Three identical gears take the drive from a robot's centre gear to the crankshafts of its joint reducer.

- The centre gear has 78 teeth, module 2, 20 degrees; its axis is 123 mm from this gear's axis.
- The shaft's spline has 15 teeth, module 1.25, 25 degrees, profile shift 0.6 and 22 mm outside diameter.
- Two circlips leave 10 mm along the shaft.
- All three shafts stand at the same angle. Any gear must mesh correctly on any spline tooth, without marks.
- Screw heads up to 30 mm across stand 66 mm from the axis.
- 42 N m in starts, up to 1,500 rpm, in grease.
- A later stage divides play by 60; this mesh may add 0.15 minutes of arc at the output.
- 15,000 a year.

The distance of 123 mm fixes 45 teeth of module 2. That is three times the spline's 15, so each spline step moves the gear by exactly three teeth and timing is kept. The teeth are hobbed on a splined arbor, which places a gear tooth over each spline tooth.

The starting load at the pitch circle is 42.3 / 0.045 = 940 N. On a 10 mm face the root stress is about 940 / (10 x 2 x 0.4) = 118 MPa, which is light for carburised 16MnCr5. Carburising is there for wear.

Hobbed teeth with 0.1 mm of backlash are enough: 0.1 / 45 / 60 rad is 0.13 minutes at the output. The tip diameter of 94 mm clears the screw heads by 4 mm.

The blank is forged, turned and broached before hobbing, and the faces are ground after hardening. One face has a shallow ring groove round the hub.

The part in FreeCAD (millimetres):

```python
"""Spur gear."""

import math
import FreeCAD as App
import Part
from FreeCAD import Vector

MODULE = 2
GEAR_TEETH = 45
PRESSURE_ANGLE = 20
GEAR_BACKLASH = 0.1
GEAR_WIDTH = 10
GEAR_GROOVE_R, GEAR_GROOVE_ARC, GEAR_GROOVE_DEPTH = 17.5, 5, 1  # ring groove round the hub
GEAR_EDGE = 0.4
GEAR_TIP_R = MODULE * (GEAR_TEETH + 2) / 2
GEAR_ROOT_R = MODULE * (GEAR_TEETH - 2.5) / 2
SPLINE_MODULE, SPLINE_TEETH, SPLINE_SHIFT = 1.25, GEAR_TEETH // 3, 0.6
SPLINE_ANGLE = 25
SPLINE_BORE, SPLINE_MAJOR = 19, 22.4  # in the gear


def polar(radius, angle):
    return Vector(radius * math.cos(math.radians(angle)), radius * math.sin(math.radians(angle)), 0)


def angle_of(point):
    return math.degrees(math.atan2(point.y, point.x))


def flank_angle(radius, module, teeth, pressure, play, shift=0):
    """Half the angle that an involute tooth fills at a radius."""
    pitch_r = module * teeth / 2
    base_r = pitch_r * math.cos(math.radians(pressure))
    involute = lambda r: math.tan(math.acos(base_r / r)) - math.acos(base_r / r)
    thickness = module * (math.pi / 2 + 2 * shift * math.tan(math.radians(pressure))) - play
    return math.degrees(thickness / (2 * pitch_r) + involute(pitch_r) - involute(max(radius, base_r)))


def toothed(module, teeth, pressure, root_r, tip_r, play, root_fillet=0, shift=0):
    """The outline of an involute wheel with a tooth on +X."""
    radii = [root_r, (root_r + tip_r) / 2, tip_r]
    halves = [flank_angle(r, module, teeth, pressure, play, shift) for r in radii]
    pitch = 360 / teeth
    root_half = halves[0]
    if root_fillet:
        # the fillet's circle touches the root circle and the flank's circle from outside
        flank = Part.Arc(*[polar(r, half) for r, half in zip(radii, halves)]).toShape().Curve
        a, b, d = root_r + root_fillet, flank.Radius + root_fillet, flank.Center.Length
        root_half = angle_of(flank.Center) + math.degrees(math.acos((a**2 + d**2 - b**2) / (2 * a * d)))
        center = polar(a, root_half)
        foot = flank.Center + (center - flank.Center) * (flank.Radius / b)
        middle = center + (foot + polar(root_r, root_half) - center * 2).normalize() * root_fillet
        radii[0], halves[0] = foot.Length, angle_of(foot)

    edges = []

    def arc(*points):
        edges.append(Part.Arc(*points).toShape())

    for k in range(teeth):
        rising = [polar(r, k * pitch - half) for r, half in zip(radii, halves)]
        falling = [polar(r, k * pitch + half) for r, half in zip(radii, halves)]
        root_start = polar(root_r, k * pitch + root_half)
        root_end = polar(root_r, (k + 1) * pitch - root_half)
        arc(*rising)
        arc(rising[-1], polar(tip_r, k * pitch), falling[-1])
        arc(*reversed(falling))
        if root_fillet:
            arc(falling[0], polar(middle.Length, k * pitch + angle_of(middle)), root_start)
        arc(root_start, polar(root_r, (k + 0.5) * pitch), root_end)
        if root_fillet:
            arc(root_end, polar(middle.Length, (k + 1) * pitch - angle_of(middle)), polar(radii[0], (k + 1) * pitch - halves[0]))
    return Part.Face(Part.Wire(edges))


def spline_hole():
    return toothed(SPLINE_MODULE, SPLINE_TEETH, SPLINE_ANGLE, SPLINE_BORE / 2, SPLINE_MAJOR / 2, 0, shift=SPLINE_SHIFT)


profile = Part.makePolygon([
    Vector(0, 0, 0),
    Vector(GEAR_TIP_R - GEAR_EDGE, 0, 0),
    Vector(GEAR_TIP_R, 0, GEAR_EDGE),
    Vector(GEAR_TIP_R, 0, GEAR_WIDTH - GEAR_EDGE),
    Vector(GEAR_TIP_R - GEAR_EDGE, 0, GEAR_WIDTH),
    Vector(0, 0, GEAR_WIDTH),
    Vector(0, 0, 0),
])
gear = Part.Face(profile).revolve(Vector(0, 0, 0), Vector(0, 0, 1), 360)
gear.rotate(Vector(0, 0, 0), Vector(0, 0, 1), 180 / GEAR_TEETH)  # the seam lies in a tooth gap
groove = Part.makeTorus(GEAR_GROOVE_R, GEAR_GROOVE_ARC, Vector(0, 0, GEAR_WIDTH - GEAR_GROOVE_DEPTH + GEAR_GROOVE_ARC))
gear = gear.cut(groove)

teeth = toothed(MODULE, GEAR_TEETH, PRESSURE_ANGLE, GEAR_ROOT_R, GEAR_TIP_R + 0.2, GEAR_BACKLASH, 0.3 * MODULE)
gear = gear.common(teeth.extrude(Vector(0, 0, GEAR_WIDTH)))
gear = gear.cut(spline_hole().extrude(Vector(0, 0, GEAR_WIDTH)))

result = gear.removeSplitter()
Part.show(result)
```
